Two driven wheels carry each of our 50 robots a year over indoor floors. Please design the wheel body between a bought tyre and a metal hub.

The datum is the hub's outer flange face. The flange is 24 mm across, with a 10 mm spigot standing 2.5 mm proud and three M3 threads on a 17 mm circle. The tyre is 70 x 15 mm rubber, stretched over a rim 62 mm in diameter and 11 mm wide. Its middle must lie 2.5 mm inboard of the datum, to keep the track. The hub's boss, 13 mm in diameter, runs inboard, and the motor's screw heads begin 12.3 mm inboard of the datum.

Worst load is 90 N on one wheel, when a child leans on the robot. The motor can stall at 0.48 N m.

At 100 wheels a year I print them solid in PETG, which is tough enough for knocks and needs no mould.

The tyre's place fixes the rim from 8 mm inboard of the hub face to 3 mm outboard. I put a 3 mm web flush with the outer edge. It then seats directly on the flange, the rim reaches back over the hub, and the flat face prints on the bed without support. The rim wall is 3.6 mm.

A 10.2 mm bore on the 10 mm spigot centres the wheel and takes the radial load, so the screws only clamp and drive. At stall each of the three sees 0.48 / (3 x 0.0085) = 19 N, which is little for 3 mm of PETG.

Six 11 mm holes on a 20 mm radius lighten the web and leave spokes 9 mm wide at their narrowest. They clear the flange, so its whole face still supports the web.

CAD program (CadQuery, mm):

```python
"""Wheel, on the hub's axis. z runs outboard from the inboard end of the hub's boss; the datum, the flange's outer face, is at z = 11 (HUB_FACE)."""

import math
import cadquery as cq

CLEAR = 3.4
RIM_D = 62
RIM_WIDE = 11
WEB_T = 3
HUB_LONG = 6
FLANGE_T = 5
SPIGOT_D = 10
HUB_CIRCLE = 17
HUB_FACE = HUB_LONG + FLANGE_T
HUB_SCREWS = [(HUB_CIRCLE / 2 * math.cos(a), HUB_CIRCLE / 2 * math.sin(a)) for a in map(math.radians, (90, 210, 330))]

rim = (
    cq.Workplane("XY", origin=(0, 0, HUB_FACE + WEB_T))
    .circle(RIM_D / 2)
    .circle(RIM_D / 2 - 3.6)
    .extrude(-RIM_WIDE)
)

web = (
    cq.Workplane("XY", origin=(0, 0, HUB_FACE))
    .circle(RIM_D / 2 - 1)
    .circle(SPIGOT_D / 2 + 0.1)
    .pushPoints(HUB_SCREWS)
    .circle(CLEAR / 2)
    .extrude(WEB_T)
)

# The web's six holes stay clear of the rim.
windows = (
    cq.Workplane("XY", origin=(0, 0, HUB_FACE))
    .polarArray(20, 0, 360, 6)
    .circle(5.5)
    .extrude(WEB_T)
)

result = rim.union(web.cut(windows))
```
